Two speaker wires leave a sealed sound chamber through its plastic lid. Air that leaks there whistles, so the exit has to be closed round both wires.

The lid is 2.0 mm thick with a plain round hole of 6.0 mm. From the hole's centre the wires lie 1.2 mm to each side; each is 0.8 mm over its insulation. The part is pushed in from outside, by hand and without glue, and must stay when someone tugs lightly at the wires. The wires may be threaded from either side. Sound pressure is the only load. We build 20,000 robots a year with one such exit each.

Pushed in by hand and tight without glue calls for a soft barbed plug, pressed in silicone.

The body is 6.7 mm thick for the 6.0 mm hole, so 0.35 mm of squeeze all round makes the seal. An 8 mm head stops it outside. Inside, a barb of 7.4 mm sits 2.2 mm under the head, just past the 2.0 mm wall, and resists a tug. The tip narrows to 5.4 mm, less than the hole, and finds its own way in.

Each wire hole is 1.4 mm wide at both ends, for easy threading, and narrows to a lip of 0.6 mm under the head. The lip grips the 0.8 mm wire all round, and a short lip drags less than a tight bore would. The mould parts under the head, which keeps its flash line off the sealing body.

The model, in FreeCAD:

```python
"""Wire seal. A barbed plug; each of its two holes narrows to a lip that grips a wire."""

import FreeCAD as App
import Part
from FreeCAD import Vector

INNER_WALL = 2.0
CATCH_PLAY = 0.2
EXIT_D = 6
WIRE_PITCH = 2.4
GROMMET_D, GROMMET_HEAD, GROMMET_BARB, WIRE_LEAD_IN, WIRE_GRIP_D = 6.7, 8, 7.4, 1.4, 0.6

barb, tip = -INNER_WALL - CATCH_PLAY, -INNER_WALL - 1.5
profile = [(0, 1), (GROMMET_HEAD / 2, 1), (GROMMET_HEAD / 2, 0), (GROMMET_D / 2, 0), (GROMMET_D / 2, barb), (GROMMET_BARB / 2, barb), (GROMMET_BARB / 2, barb - 0.3),
           (EXIT_D / 2 - 0.3, tip), (0, tip), (0, 1)]
face = Part.Face(Part.makePolygon([Vector(x, 0, z) for x, z in profile]))
seal = face.revolve(Vector(0, 0, 0), Vector(0, 0, 1), 360)

for x in (-WIRE_PITCH / 2, WIRE_PITCH / 2):
    seal = seal.cut(Part.makeCone(WIRE_GRIP_D / 2, WIRE_LEAD_IN / 2, 1, Vector(x, 0, 0)))
    seal = seal.cut(Part.makeCone(WIRE_LEAD_IN / 2, WIRE_GRIP_D / 2, -tip, Vector(x, 0, tip)))

result = seal
Part.show(result)
```
